Four spring-loaded screws clamp a CPU cooler, and each spring needs a seat on the cooler's aluminium base. The spring is 8 mm outside and 5.6 mm inside, and pushes down with up to 82 N. The screw's 5 mm shank slides through the seat by 3.5 mm. In the base there is a 6.5 mm hole through a floor 1.8 mm thick, at the bottom of a 9.2 mm spot face. A clip on the screw stops against the underside of that floor, and the seat must not touch it. With four in every cooler, 200,000 are needed a year.

The spring's wire would partly hang over the 6.5 mm hole, so the seat bridges it with a flange 8.8 mm across, which fits the spot face. The flange bears on the ring outside the hole: 82 N / 27.6 mm² = 3 MPa, which is gentle on aluminium.

A 6.3 mm spigot centres the seat in the hole. It is 1.5 mm long and ends 0.3 mm above the underside, so the clip meets only the base. The 5.2 mm bore guides the shank with 0.2 mm of play over a length of 4 mm.

At 200,000 a year it is cold headed from C10C steel, hollowed from both ends and pierced, then nickel plated. The shape has no undercut.

The part in FreeCAD (millimetres):

```python
"""Spring seat."""

import FreeCAD as App
import Part
from FreeCAD import Vector

SEAT_D, SEAT_H, SEAT_SPIGOT, SEAT_DEPTH, SEAT_BORE = 8.8, 2.5, 6.3, 1.5, 5.2

seat = Part.makeCylinder(SEAT_D / 2, SEAT_H)
top_edges = [e for e in seat.Edges if e.BoundBox.ZMin > SEAT_H - 0.01]
seat = seat.makeFillet(0.3, top_edges)

bottom = Vector(0, 0, -SEAT_DEPTH)
spigot = Part.makeCylinder(SEAT_SPIGOT / 2, SEAT_DEPTH, bottom)
bore = Part.makeCylinder(SEAT_BORE / 2, SEAT_DEPTH + SEAT_H, bottom)

result = seat.fuse(spigot).cut(bore).removeSplitter()
Part.show(result)
```
